A dart launcher stands off the front of an underwater vehicle, and one sloping frame post has to carry it.

Datum: a point on the post's axis; X aft, Y starboard, Z up (mm).
- The post is a 20 laminate tube along (-0.215, -0.307, 0.927). A 4.1 hole crosses it at the datum, along (-0.506, -0.777, -0.375), for a dowel 30 long.
- A separate cap closes round the post from the side away from the launcher, with two 3.5 tapping screws 18 either side of the post's axis, reaching 10 past it.
- The launcher's rail has its underside at Z = -60, centred on Y = -24 and up to 42 wide. M5 threads open downward at X = -71 and -41, Y = -35 and -13.
- Below the rail a barrel, 38 wide over its collars, is centred on Y = -24, Z = -80. It and its end plug reach back to X = -80; an air fitting 9 across runs on to X = -64, with its hose behind.
- Above the rail a second barrel, 22 across, is centred on Y = -24, Z = -24. With its plug and air fitting it reaches back to X = -51, and its hose leaves there.
- Load: 20 N sideways at a dart's tip, X = -347. The aim must hold.
- Wet; one a year.

The rail's threads open downward, so the arm has to get round the rail and is cranked. It leaves the post, drops on the inboard side of the rail and turns under it into a shelf.

The sideways nudge gives 20 × 347 = 6.9 N m. On a round arm of 23 mm (section modulus 1,194 mm³) that is about 6 MPa, low for PA12. The crank's corners have balls of 24 mm, which round only the outside of each bend. Inside, the legs meet in a sharp corner 16 mm from the ball's centre, beyond its reach. Even if that trebles the stress, to about 18 MPa, it stays well below the 40 MPa or so that PA12 bears.

The shelf is 46 × 51 mm and 12 mm thick, with four 5.5 mm holes for screws from below. It starts just behind the lower barrel's plug.

At the post the arm ends in half of an egg-shaped clamp, 70 mm tall. It stops 0.5 mm short of the post's middle, so the screws squeeze the tube. Friction alone could let the aim turn, so a blind 4.1 mm hole takes the dowel's end. Powder printing makes this shape in one piece without tooling.

The model, in CadQuery:

```python
"""Launcher arm. A cranked arm from the post to a shelf under the launcher rail."""

import math
import cadquery as cq

STARBOARD = 1
BOW = -1
UPPER = 1
BOTH = (-1, 1)
Z = cq.Vector(0, 0, 1)
CLEAR = {3: 3.4, 4: 4.5, 5: 5.5}
TAPPING_PILOT = 2.7
THRUST_Z = 440
PLATE_Y, PLATE_T, BEND_R = 255, 3.42, 4.5
EAR_ROOT = 241
EAR_ANGLE = 55
EAR_PIN = 12
EAR_PITCH = 26
TUBE_D = 20
TANG_T = 5
POST_RUN = 104
POST_RISE = 257
CLAMP_GAP = 1
DOWEL_L = 30
DOWEL_HOLE = 4.1
LAUNCH_Y = 195
ARM_Y = 163
ARM_CLAMP_Z = 512
RAIL_BASE = 452
SHELF_XS, SHELF_T, SHELF_SCREWS = (-342, -296), 12, [(x, LAUNCH_Y + side * 11) for x in (-334, -304) for side in BOTH]


def sin(angle):
    return math.sin(math.radians(angle))


def cos(angle):
    return math.cos(math.radians(angle))


def outline(plane, corners):
    """A closed profile on a plane from corners (x, y) or (x, y, radius), the first one sharp."""
    points = [cq.Vector(c[0], c[1], 0) for c in corners]
    profile = cq.Workplane(plane).moveTo(points[0].x, points[0].y)
    for k, corner in enumerate(corners[1:], 1):
        here = points[k]
        if len(corner) == 2:
            profile = profile.lineTo(here.x, here.y)
            continue
        back, on = (points[k - 1] - here).normalized(), (points[(k + 1) % len(points)] - here).normalized()
        radius, half = corner[2], back.getAngle(on) / 2
        run = radius / math.tan(half)
        start, end = here + back * run, here + on * run
        middle = here + (back + on).normalized() * (radius / math.sin(half) - radius)
        profile = profile.lineTo(start.x, start.y).threePointArc((middle.x, middle.y), (end.x, end.y))
    return profile.close()


def peg(start, end, diameter):
    reach = end - start
    return cq.Workplane(obj=cq.Solid.makeCylinder(diameter / 2, reach.Length, start, reach))


def bend_end(angle):
    """Where the middle of the side plate leaves a bend: how far on, and how far from the centre line."""
    middle = BEND_R + PLATE_T / 2
    return middle * sin(angle), PLATE_Y - PLATE_T / 2 - middle * (1 - cos(angle))


def post(side, end, level):
    """The foot of a post and the direction in which it rises."""
    along = cq.Vector(end * cos(EAR_ANGLE), -side * sin(EAR_ANGLE), 0)
    normal = cq.Vector(end * sin(EAR_ANGLE), side * cos(EAR_ANGLE), 0)
    on, out = bend_end(EAR_ANGLE)
    foot = cq.Vector(end * (EAR_ROOT + on), side * out, THRUST_Z + level * EAR_PITCH / 2) + along * EAR_PIN - normal * ((PLATE_T + TANG_T) / 2)
    return foot, (along * POST_RUN + Z * (level * POST_RISE)).normalized()


def arm_clamp_plane():
    """On the launcher's post: Z runs up the post, X toward the arm."""
    foot, way = post(STARBOARD, BOW, UPPER)
    centre = foot + way * ((ARM_CLAMP_Z - foot.z) / way.z)
    toward = cq.Vector(-300, ARM_Y, ARM_CLAMP_Z) - centre
    return cq.Plane(origin=centre, xDir=toward - way * toward.dot(way), normal=way)


ARM_CLAMP, ARM_SCREW, ARM_D = arm_clamp_plane(), 18, 23
CLAMP_PILOT = 10.6

# The part's origin is the centre of the clamp
SHIFT = ARM_CLAMP.origin * -1
CLAMP_AXES = cq.Plane(origin=(0, 0, 0), xDir=ARM_CLAMP.xDir, normal=ARM_CLAMP.zDir)


def on_clamp(body):
    """Turn a body drawn about the origin to the axes of the arm clamp."""
    return cq.Workplane(obj=body.val().moved(CLAMP_AXES.location))


def arm_clamp_half():
    """Half of the egg-shaped clamp; a dowel through the post keeps the launcher's aim."""
    egg = outline("XZ", [(0, -32), (16, -32, 3), (30, -8, 44), (16, 38, 5), (0, 38)]).revolve(360, (0, 0, 0), (0, 1, 0))
    other_half = cq.Workplane(origin=(-40, 0, 0)).box(40 + CLAMP_GAP / 2, 80, 80, centered=(False, True, True))
    half = (
        egg.cut(other_half)
        .cut(cq.Workplane("XY", origin=(0, 0, -40)).circle(TUBE_D / 2).extrude(80))
        .cut(cq.Workplane("YZ").circle(DOWEL_HOLE / 2).extrude(DOWEL_L / 2 + 0.5))
    )
    return on_clamp(half)


corners = [
    cq.Vector(-354, ARM_Y, 443) + SHIFT,
    cq.Vector(-300, ARM_Y, 443) + SHIFT,
    cq.Vector(-300, ARM_Y, 498) + SHIFT,
    ARM_CLAMP.xDir * 20 - ARM_CLAMP.zDir * 6,
]

part = arm_clamp_half()
for start, end in zip(corners, corners[1:]):
    part = part.union(peg(start, end, ARM_D))
for corner in corners[:3]:
    part = part.union(cq.Workplane("XY", origin=corner.toTuple()).sphere(ARM_D / 2 + 0.5))

shelf = (
    cq.Workplane("XY", origin=(SHELF_XS[0], ARM_Y, RAIL_BASE - SHELF_T))
    .box(SHELF_XS[1] - SHELF_XS[0], LAUNCH_Y + 19 - ARM_Y, SHELF_T, centered=False)
    .edges("|Z")
    .fillet(3)
)
shelf_holes = (
    cq.Workplane("XY", origin=(0, 0, RAIL_BASE - SHELF_T))
    .pushPoints(SHELF_SCREWS)
    .circle(CLEAR[5] / 2)
    .extrude(SHELF_T)
)
part = part.union(shelf.translate(SHIFT)).cut(shelf_holes.translate(SHIFT))

for side in BOTH:
    pilot = cq.Workplane("YZ").center(side * ARM_SCREW, 0).circle(TAPPING_PILOT / 2).extrude(CLAMP_PILOT)
    part = part.cut(on_clamp(pilot))

result = part
```
